- Keeps the outer ring of a rotary hose joint from turning with a robot's tool.
- Datum: a flat boss on the wrist, 27 mm across, with an M10 thread, 18 mm deep, parallel to the tool's axis and 146 mm from it.
- The ring has an ear with a hole of 16.4 mm, 12 mm thick. Its near side is 94 mm from the boss.
- A block on the joint's other half turns with the tool, and passes straight over the pin, 113 mm from the boss.
- The ring must slide off the pin along its axis when the tool is changed.
- Side load at the ear: take 100 N for seal drag and the pull of the hoses, to be confirmed by test.
- Coolant splashes. The pin is fitted by hand, in a place where a spanner has little room.
- 400 a year.

A side load 100 mm out wants to rock the pin on its boss, so the shoulder matters more than the thread. I turn it from C45 bar with a body of 24 mm. Inside its chamfer it seats on a ring of 23 mm round the 10 mm hole. The ring's edge stays shut as long as 100 N × 100 mm is less than the screw's pull times (23² + 10²) / (8 × 23) = 3.4 mm. That takes 2.9 kN, and tightening with 10 N m gives about 4 kN.

The body is 84 mm long and stops 10 mm short of the ear. From there a 15 mm end runs on for 26 mm, right through the ear, and stops 3 mm short of the turning block. It has 0.7 mm of clearance all round, so that the ring slides off freely. A 16 mm end would have 0.2 mm, which is too little: a boss 0.05 mm out of square across the shoulder moves the pin by that much at the ear.

The stud is 15 mm long, with a relief groove so that the shoulder seats flat. It goes in with threadlocker, since two turns loose would bring the pin's end against the turning block. A 6 mm cross hole, 40 mm up, takes a bar for tightening where a spanner won't fit. The pin is blackened, which needs a little oil against coolant.

The part in CadQuery (millimetres):

```python
"""Torque pin."""

import cadquery as cq

PITCH = 1.5  # M10, ISO 261 coarse
LEAD_IN = 0.5

# each step as (diameter, where it ends)
START = -15
THREAD_D, SHOULDER = 10, 0
BODY_D, BODY_END = 24, 84
END_D, END = 15, 110  # its end has 0.7 all round in the ear, which slides off it
TORQUE_BAR_D, TORQUE_BAR_Z = 6, 40  # for the bar that tightens it

# The groove at the thread's shoulder, two pitches wide
RELIEF_D = THREAD_D - 1.6 * PITCH
RELIEF_START = SHOULDER - 2 * PITCH

# A turned piece along z, with a chamfer on every edge that stands out
torque_pin = (
    cq.Workplane("XZ")
    .polyline([
        (0, START),
        (THREAD_D / 2 - LEAD_IN, START),
        (THREAD_D / 2, START + LEAD_IN),
        (THREAD_D / 2, RELIEF_START),
        (RELIEF_D / 2, RELIEF_START),
        (RELIEF_D / 2, SHOULDER),
        (BODY_D / 2 - LEAD_IN, SHOULDER),
        (BODY_D / 2, SHOULDER + LEAD_IN),
        (BODY_D / 2, BODY_END - LEAD_IN),
        (BODY_D / 2 - LEAD_IN, BODY_END),
        (END_D / 2, BODY_END),
        (END_D / 2, END - LEAD_IN),
        (END_D / 2 - LEAD_IN, END),
        (0, END),
    ])
    .close()
    .revolve(360, (0, 0, 0), (0, 1, 0))
)

torque_bar = (
    cq.Workplane("XZ", origin=(0, 0, TORQUE_BAR_Z))
    .circle(TORQUE_BAR_D / 2)
    .extrude(BODY_D, both=True)
)

result = torque_pin.cut(torque_bar)
```
